The rod carries a thumb's push from a button to a removable arm that strips the tip off a pipette. The datum is the underside of the upper guide lug; up is positive.

1. Slides 9 mm down and back in two 3.25 mm guide holes, from 0 to 2.5 and from -36.5 to -34.
2. At rest a spring, 3.6 mm inside and 4.6 mm outside, standing on the lower lug, holds it up against the datum with 3.8 N.
3. The button is bonded on: a blind 3.2 mm hole from 18 to 26.5.
4. The arm's socket is 3.1 mm inside, with its mouth at -46, flared to 3.9 mm over the first millimetre, and an inner groove 3.6 mm across from -53.5 to -52.65. The socket extends to -57. The arm's lower end is a sleeve round the pipette's shaft, with 0.15 to 0.25 mm a side at rest. It must take the push at its mouth, yet pull off by hand with 4 to 8 N.
5. The tip resists with 4.4 N, 19 mm off the rod's axis. The thumb may press with 30 N.
6. Wiped with ethanol or bleach. 10,000 a year.

A plain 3 mm rod, 82 mm long, fits both guides with 0.125 mm a side and slips into the socket. Stainless steel 316 stands the wiping. It is cut, pointed and knurled on a cold header; the knurl at the top keys the epoxy in the button.

Everything else is done by grooves. Two, 2.3 mm across, take standard retaining clips. The upper clip holds the spring and stops the rod under the lug; the lower one pushes on the socket's mouth. A third groove, 1.7 mm across, holds a small O-ring. It stands proud, snaps into the socket's inner groove and keeps the arm on until it is pulled. The grooves are too deep to roll, so they are turned.

The rod is weakest at its grooves. The tip's 4.4 N at 19 mm gives 84 N mm, or about 70 MPa in the lower clip groove. A 30 N press on a jammed tip could bend it unless the arm is steadied by its sleeve on the shaft; to be tested.

The part in FreeCAD (millimetres):

```python
"""Ejector rod. Knurled to key the button's epoxy, and drawn smooth there.

z = 0 is its lower end, 55.5 below the brief's datum, and z points up.
The heights below count up from the end of the pipette's shaft; the datum is UPPER_LUG, at 187.
"""

import FreeCAD as App
import Part
from FreeCAD import Vector

TIP_SEAT = 8
TIP_GAP = 1
ROD_D = 3
ARM_END = TIP_SEAT + TIP_GAP
EJECT = ARM_END  # the rod's travel: it takes the arm's sleeve to the very end of the pipette's shaft
BUTTON_Y = 198.5
ROD_FROM = 131.5
ROD_TO = 213.5
UPPER_LUG = BUTTON_Y - EJECT - 2.5
CLIP_GROOVE = 2.3
CLIP_T = 0.6
KEEPER_GROOVE = 1.7
KEEPER_W = 1.3
KEEPER_Y = 134.5
ARM_TOP = 141
CLIP_YS = (ARM_TOP, UPPER_LUG - CLIP_T)


def ring(outer, bore, length):
    return Part.makeCylinder(outer / 2, length).cut(Part.makeCylinder(bore / 2, length))


ROD_L, ROD_CHAMFER = ROD_TO - ROD_FROM, 0.4
ROD_GROOVES = [(KEEPER_GROOVE, KEEPER_Y - ROD_FROM - KEEPER_W / 2, KEEPER_W), *[(CLIP_GROOVE, y - ROD_FROM, CLIP_T + 0.05) for y in CLIP_YS]]  # diameter, start, width

rod = Part.makeCylinder(ROD_D / 2, ROD_L)
rod = rod.makeChamfer(ROD_CHAMFER, [e for e in rod.Edges if isinstance(e.Curve, Part.Circle)])
for d, start, width in ROD_GROOVES:
    rod = rod.cut(ring(ROD_D + 1, d, width).translated(Vector(0, 0, start)))

result = rod
Part.show(result)
```
